- Closes the lower end of a 50 mm air cylinder and carries the steel guide that steers the rod of a swing clamp.
- Heights are from the cylinder's base; nothing may stand below it. An air port opens from 16 mm up.
- Cylinder: 52 mm seat up to 11.25 mm, then the 50 mm bore. A spiral ring, 46.5 mm inside, supports the cap from below at 4 mm and is wound in by hand.
- A 3.1 mm keyway at 0° reaches 30 mm from the axis and up to 9.7 mm.
- Guide: 44 mm foot standing at 11 mm. It has M5 threads 9 mm deep at radius 15 mm, at 45° and 225°, and a 3.1 mm clocking hole at radius 15 mm, 135°.
- The 18 mm rod comes down to 8.9 mm.
- Seals: O-ring 46 × 2 mm; a copper washer 5 × 9 × 1 mm under the 5 mm high head of each M5 × 12 guide screw.
- Air load 1.6 kN at 8 bar; torque from the guide up to 13 N m.
- 1,500 a year.

Nearly every surface is round, so I turn the cap from 6061-T6 bar, drill it and anodise it.

A 7 mm flange takes the air load to the ring. Below it the boss shrinks to 42 mm, which leaves room to wind the ring in. A 44.1 mm recess centres the guide, and a 19 mm well leaves 0.9 mm below the rod's foot.

Two holes take 3 mm pins: one clocks the guide, the other the cap in the keyway. At about 27 mm radius, 13 N m is some 480 N on the outer pin. It sits in the middle of the flange with 2 mm of metal above and below.

The guide screws enter from below, their heads in 10 mm seats 5.5 mm deep. Copper washers under the heads keep the air from leaking out through the screw holes, and the heads end 1 mm above the base. These seats come within 1.1 mm of the rod's well, and that wall holds the air. It is the cap's weak spot, accepted to keep the heads inside the base.

CAD program (FreeCAD, mm):

```python
"""Bottom cap. Its underside is z = 0, 1.5 mm above the cylinder's base; heights named _Z are from that base."""

import FreeCAD as App
import Part
from FreeCAD import Vector
from math import cos, radians, sin

BORE = 50
SEAT_D = 52
LOWER_RING_INSET = 4  # base to the ring's inner face
CAP_FLANGE_Z = 11
LEAD_IN = 0.5
PIN_PRESS = 0.02
SPIGOT_D = BORE - 0.1
FLANGE_D, FLANGE_BREAK = SEAT_D - 0.2, 0.2  # the break clears the corner of the seat
M5_CLEAR = 5.5
KEY_PIN_D, KEY_PIN_L, KEY_PIN_OUT = 3, 10, 3
KEY_PIN_DEPTH = KEY_PIN_L - KEY_PIN_OUT + 0.5
O_GROOVE_D, O_GROOVE_W = 46.8, 2.7
CAP_Z, CAP_TOP_Z = 1.5, 15.8
CAP_BOSS_D = 42  # leaves room to wind in the ring
CAP_GROOVE_Z = 12.1
KEY_PIN_Z = (LOWER_RING_INSET + CAP_FLANGE_Z) / 2  # in the middle of the flange, with 2 mm of wall above and below
FOOT_WELL_D, FOOT_WELL_Z = 19, 8  # room for the rod's foot
SCREW_SEAT_D, SCREW_SEAT_Z = 10, 7  # open to the outside: the wall between these seats and the well holds the air
GUIDE_Z = 11
GUIDE_D = 44
PILOT_D = GUIDE_D + 0.1
WEB_ANGLE = 225  # the guide screws lie here and opposite
SCREW_CIRCLE_R = 15
CLOCK_ANGLE = WEB_ANGLE - 90


def polar(radius, angle):
    return radius * cos(radians(angle)), radius * sin(radians(angle))


def half_section(*corners):
    """The half section of a round piece, from (diameter, height) corners."""
    points = [Vector(d / 2, 0, z) for d, z in corners]
    return Part.Face(Part.makePolygon(points + points[:1]))


def band(inner_d, outer_d, start, width):
    """The half section of a plain ring or groove."""
    return half_section((inner_d, start), (outer_d, start), (outer_d, start + width), (inner_d, start + width))


# Closes the bore and carries the guide
ring, flange, well, floor, top = (z - CAP_Z for z in (LOWER_RING_INSET, CAP_FLANGE_Z, FOOT_WELL_Z, GUIDE_Z, CAP_TOP_Z))
cap = half_section(
    (0, 0), (CAP_BOSS_D - 2 * LEAD_IN, 0), (CAP_BOSS_D, LEAD_IN), (CAP_BOSS_D, ring),
    (FLANGE_D, ring), (FLANGE_D, flange - FLANGE_BREAK), (FLANGE_D - 2 * FLANGE_BREAK, flange),
    (SPIGOT_D, flange), (SPIGOT_D, top - LEAD_IN),
    (SPIGOT_D - 2 * LEAD_IN, top), (PILOT_D + 2 * LEAD_IN, top), (PILOT_D, top - LEAD_IN),
    (PILOT_D, floor), (FOOT_WELL_D, floor), (FOOT_WELL_D, well), (0, well),
).revolve(Vector(0, 0, 0), Vector(0, 0, 1), 360)
groove = band(O_GROOVE_D, BORE, CAP_GROOVE_Z - CAP_Z, O_GROOVE_W)
cap = cap.cut(groove.revolve(Vector(0, 0, 0), Vector(0, 0, 1), 360))

# Guide screws, from below
for angle in (WEB_ANGLE, WEB_ANGLE + 180):
    position = Vector(*polar(SCREW_CIRCLE_R, angle), 0)
    cap = cap.cut(Part.makeCylinder(M5_CLEAR / 2, top, position))
    cap = cap.cut(Part.makeCylinder(SCREW_SEAT_D / 2, SCREW_SEAT_Z - CAP_Z, position))

# One pin clocks the guide on the cap, the other the cap in the body
cap = cap.cut(Part.makeCylinder(
    (KEY_PIN_D - PIN_PRESS) / 2, KEY_PIN_DEPTH,
    Vector(*polar(SCREW_CIRCLE_R, CLOCK_ANGLE), floor), Vector(0, 0, -1)))
cap = cap.cut(Part.makeCylinder(
    (KEY_PIN_D - PIN_PRESS) / 2, KEY_PIN_DEPTH,
    Vector(SEAT_D / 2, 0, KEY_PIN_Z - CAP_Z), Vector(-1, 0, 0)))

result = cap
Part.show(result)
```
